Inside a vacuum gate valve, a piston swings a lever through 73° to drive the gate's carriage. The lever is two identical plates, one each side of the links it works. Design the plate. The pivot is the origin, and x points to the knee.

- Pins of 3.96 mm at the pivot, at the knee (69, 0) and at the piston's link (11.4, 8.6).
- Each pin has 10.5 mm between head and clip for both plates and a 4 mm link or post.
- With the valve open, the gate's 77 mm disc is centred at (37.4, −42.1) and overlaps the plate's plane. Walls lie at x = −5 and y = 5.5; the second has an 18 mm hole centred at x = 12.8.
- Worst load, with the carriage jammed: 345 N per plate at the piston's link, square to its radius.
- 10⁻⁹ mbar, 150 °C bake-out, 50,000 cycles.
- Yearly need: 600.

Everything the plate does lies in one plane, so it is laser-cut from 3 mm 304 sheet and its three holes are reamed to 4.0 mm. Two plates and the part between them take 10.0 of the 10.5 mm on the pin. Being flat, the same piece serves on both sides.

The arm and eyes are 8 mm wide. That leaves 2 mm of metal beside each pin, and 1 mm between the pivot's eye and the nearer wall. The short horn that takes the piston's link reaches into the 18 mm hole when the valve is open, and 2 mm fillets ease its root.

A straight arm would overlap the open gate's rim by about 0.4 mm. A hollow of 40 mm radius takes 2 mm off that edge and leaves about 1.5 mm clear.

The hollow is also the weakest place. The knee reacts with 345 × 14.3/69 = 71.5 N. At 35 mm from the knee, where the arm is 6.1 mm wide, that gives 71.5 × 35 × 6/(3 × 6.1²) = 135 MPa, against about 205 MPa yield.

CAD program (CadQuery, mm):

```python
"""Lever."""

from math import cos, radians, sin
import cadquery as cq

STROKE = 17
LINK_W = 8
LEVER_T = 3
PIN_D = 4
HORN_FILLET = 2
LEVER_L = 69
SHUT_ANGLE = 16.5
SWING = 73
SCALLOP_R, SCALLOP = 40, 2  # room for the open gate's rim
HORN_R = STROKE / 2 / sin(radians(SWING / 2))
HORN_ANGLE = radians(90 - SWING / 2 - SHUT_ANGLE)
HORN = cq.Vector(HORN_R * cos(HORN_ANGLE), HORN_R * sin(HORN_ANGLE))
PIVOT = cq.Vector(115, 37)

horn = (
    cq.Workplane("XY")
    .moveTo(HORN.x - LINK_W / 2, 0)
    .lineTo(HORN.x - LINK_W / 2, HORN.y)
    .threePointArc((HORN.x, HORN.y + LINK_W / 2), (HORN.x + LINK_W / 2, HORN.y))
    .lineTo(HORN.x + LINK_W / 2, 0)
    .close()
    .extrude(LEVER_T)
)

scallop = (
    cq.Workplane("XY")
    .center(PIVOT.y, SCALLOP - LINK_W / 2 - SCALLOP_R)
    .circle(SCALLOP_R)
    .extrude(LEVER_T)
)

lever = (
    cq.Workplane("XY")
    .center(LEVER_L / 2, 0)
    .slot2D(LEVER_L + LINK_W, LINK_W)
    .extrude(LEVER_T)
    .union(horn)
    .edges("|Z")
    .edges(cq.selectors.BoxSelector((1, LINK_W / 2 - 0.1, 0), (LEVER_L / 2, LINK_W / 2 + 0.1, LEVER_T)))
    .fillet(HORN_FILLET)
    .cut(scallop)
    .faces(">Z")
    .workplane(origin=(0, 0, LEVER_T))
    .pushPoints([(0, 0), (HORN.x, HORN.y), (LEVER_L, 0)])
    .hole(PIN_D)
)

result = lever
```
